An ultrasonic disc, 10 mm across and 0.6 mm thick, turns water into mist. Hold it between a spray opening and a water tank, keep its front dry, and let it vibrate.

All distances run back from the flat face round the spray opening, on the opening's axis. The opening is 4.4 mm wide. The disc's front lies at 1.3 mm. The tank's wall begins at 4.2 mm, is 1.5 mm thick and has a hole 6.6 mm across. A cotton wick 4 mm thick comes through that hole and touches the disc's back. Two leads, each 0.7 mm thick, leave the disc's front 2.4 mm above its centre and run upward. There is room for 13.4 mm across. The tank comes down from above to its place behind the face, and nothing else clamps the joint. Water must not run past the disc or out of the tank at any angle. 50,000 a year.

The part has to seal in two places and still leave the disc free to vibrate, so it is soft: silicone, pressed in a mould.

The disc sits in a groove 0.2 mm narrower than the disc is thick and 0.3 mm smaller across, which squeezes it on both faces and all round and keeps the water behind it. In front, a 7.2 mm opening leaves the middle free. Behind, a recess 7.2 mm across and 0.5 mm deep does the same, so the rubber holds only the outer 1.4 mm of either face. Without the recess it would press on all of the disc's back outside the 3.7 mm bore, and the disc wouldn't be free to vibrate. The damping must still be tested.

The body is 13 mm across and 4.7 mm long for a gap of 4.2 mm, so fitting the tank presses it against both faces. But it comes down with the tank, up to 0.5 mm too long, and a square front edge would catch on the top of the face. A 0.8 mm chamfer all round leads it in, as it begins 0.3 mm behind the face. The edge of the front opening has the same chamfer, because its upper half must pass the top of the face too. A spigot 7.2 mm across plugs into the 6.6 mm hole and seals the tank. Its bore of 3.7 mm grips the wick and keeps it against the disc.

A slot 1.8 mm wide at the top of the front lets the leads out on the dry side, so they don't cross a seal.

CAD program (FreeCAD, mm):

```python
"""Nozzle seat. Holds the atomiser by its rim, and plugs into the tank.

The face round the spray opening, on the nozzle's boss, lies at z = 0, the tank toward -z, and +y is up.
The seat is drawn unsqueezed, so its front stands at z = 0.2."""

import FreeCAD as App
import Part
from FreeCAD import Vector

TANK_Y0 = -56
NOZZLE_Y, SEAT_D, SEAT_SPIGOT, DISC_D, WICK_D = -60.2, 13, 6.6, 10, 4  # inner face of the nozzle's boss


def section(points):
    outline = [Vector(x, 0, z) for x, z in points]
    return Part.Face(Part.makePolygon(outline + outline[:1]))


SEAT_L = TANK_Y0 - NOZZLE_Y  # between the nozzle's boss and the tank
DISC_AT, DISC_THICK = 1.3, 0.6  # the atomiser's front behind the face round the spray opening
DISC_NIP, LEAD_WAY = 0.1, 0.85  # the groove squeezes its rim on both faces and all round; the leads leave in front of it
FREE_R, RECESS = 3.6, 0.5  # the atomiser's middle is free to this radius on both faces; depth of the recess behind it
LEAD_IN = 0.8  # chamfer on both front edges, which slide down over the top of the face

back, spigot, wick = -SEAT_L - 0.3, SEAT_SPIGOT / 2 + 0.3, WICK_D / 2 - 0.15
dry, wet, rim = -DISC_AT - DISC_NIP, -DISC_AT - DISC_THICK + DISC_NIP, DISC_D / 2 - 1.5 * DISC_NIP
seat = section([(FREE_R + LEAD_IN, 0.2), (SEAT_D / 2 - LEAD_IN, 0.2), (SEAT_D / 2, 0.2 - LEAD_IN), (SEAT_D / 2, back), (spigot, back), (spigot, back - 2), (spigot - 0.5, back - 2.8),
                (wick, back - 2.8), (wick, wet - RECESS), (FREE_R, wet - RECESS), (FREE_R, wet), (rim, wet), (rim, dry), (FREE_R, dry), (FREE_R, 0.2 - LEAD_IN)])
seat = seat.revolve(Vector(0, 0, 0), Vector(0, 0, 1), 360)
seat = seat.cut(Part.makeBox(1.8, SEAT_D, SEAT_L, Vector(-0.9, 0, -LEAD_WAY)))

result = seat.removeSplitter()
Part.show(result)
```
